- Tread of the small wheel that carries and steers a toy car's nose; it must grip hard floors and short carpet without marking them.
- The floor lies 10.8 mm from the wheel's axis.
- Its acetal hub, measured from the wheel's middle plane:
  - a drum 8 mm across, to 3.05 mm on both sides
  - a web 14 mm across and 1.6 mm thick in the middle, with six 1.6 mm holes on a 5.3 mm radius
- The wheel swings in a slot of the shell, which a tread up to 7 mm wide clears.
- Loads: 110 N straight down, 88 N sideways.
- 100,000 a year, one per car.

The hub's pierced web asks for a tyre moulded onto it, so the hub goes into the mould and TPE is injected round it and through the six holes. That saves an assembly step. Ordinary TPE doesn't bond to acetal, so the web and the six plugs of TPE through it hold the tyre against the side load by their shape alone.

The tyre is 21.6 mm across, to reach the floor, and 5.5 mm wide. That keeps it clear of the slot when swung over, and leaves the drum's ends 0.3 mm proud for the mould's halves to close on. Over the web there are still at least 3.3 mm of soft material.

The tread has 52 straight V grooves, 0.45 mm deep. They lie across the rolling direction, where their edges help the wheel turn, and they draw straight out of the cavity. The gate is on the side face, off the tread.

The model, in FreeCAD:

```python
"""Fifth-wheel tyre. A straight-knurled ring, moulded round and through its hub's web.

z is the wheel's axis. The tyre's near side face is at z = 0, and the wheel's middle plane at z = 2.75.
"""

import FreeCAD as App
import Part
from FreeCAD import Vector
from math import cos, radians, sin

WALL = 1.6
LEAD_IN = 0.3
FIFTH_ARM, FIFTH_R, FIFTH_WIDTH, FIFTH_HUB_R = 14.3, 10.8, 5.5, 4
KNURLS, KNURL_DEPTH = 52, 0.45
FIFTH_HUB_PROUD, FIFTH_SLEEVE_R = 0.3, 1.9  # the hub's ends beyond the tyre, and its sleeve on the far side
FIFTH_WEB_R, FIFTH_KEYS, FIFTH_KEY_D = 7, 6, 1.6  # the hub's pierced web, round which the tyre is moulded
PIN_GRIP = 1.94
ROLLER = (20.7, 23.9)


def polar(centre, radius, angle):
    return centre[0] + radius * cos(radians(angle)), centre[1] + radius * sin(radians(angle))


def about(middle, half):
    return middle - half, middle + half


def turned(profile):
    points = [Vector(r, 0, z) for r, z in profile]
    face = Part.Face(Part.makePolygon(points + points[:1]))
    return face.revolve(Vector(0, 0, 0), Vector(0, 0, 1), 360)


def make_fifth_hub():
    """A drum with a pierced web, and a sleeve on its far side."""
    near, far, web = -FIFTH_HUB_PROUD, FIFTH_WIDTH + FIFTH_HUB_PROUD, about(FIFTH_WIDTH / 2, WALL / 2)
    end, bore = ROLLER[0] - FIFTH_ARM + FIFTH_WIDTH / 2, PIN_GRIP / 2
    hub = turned([(bore, near), (FIFTH_HUB_R, near), (FIFTH_HUB_R, web[0]), (FIFTH_WEB_R, web[0]), (FIFTH_WEB_R, web[1]), (FIFTH_HUB_R, web[1]),
                  (FIFTH_HUB_R, far), (FIFTH_SLEEVE_R + 0.1, far), (FIFTH_SLEEVE_R, end), (bore + LEAD_IN, end), (bore, end - LEAD_IN)])
    keys = []
    for k in range(FIFTH_KEYS):
        x, y = polar((0, 0), (FIFTH_HUB_R + FIFTH_WEB_R - 0.4) / 2, k * 360 / FIFTH_KEYS)
        keys.append(Part.makeCylinder(FIFTH_KEY_D / 2, 2 * WALL, Vector(x, y, FIFTH_WIDTH / 2 - WALL)))
    return hub.cut(keys)


pitch = 360 / KNURLS
points = [Vector(*polar((0, 0), r, (k + part) * pitch), 0) for k in range(KNURLS)
          for r, part in ((FIFTH_R, -0.2), (FIFTH_R, 0.2), (FIFTH_R - KNURL_DEPTH, 0.5))]
tyre = Part.Face(Part.makePolygon(points + points[:1])).extrude(Vector(0, 0, FIFTH_WIDTH))
tyre = tyre.cut(Part.makeCylinder(FIFTH_HUB_R - 1, FIFTH_WIDTH))
tyre = tyre.cut(make_fifth_hub())

result = tyre
Part.show(result)
```
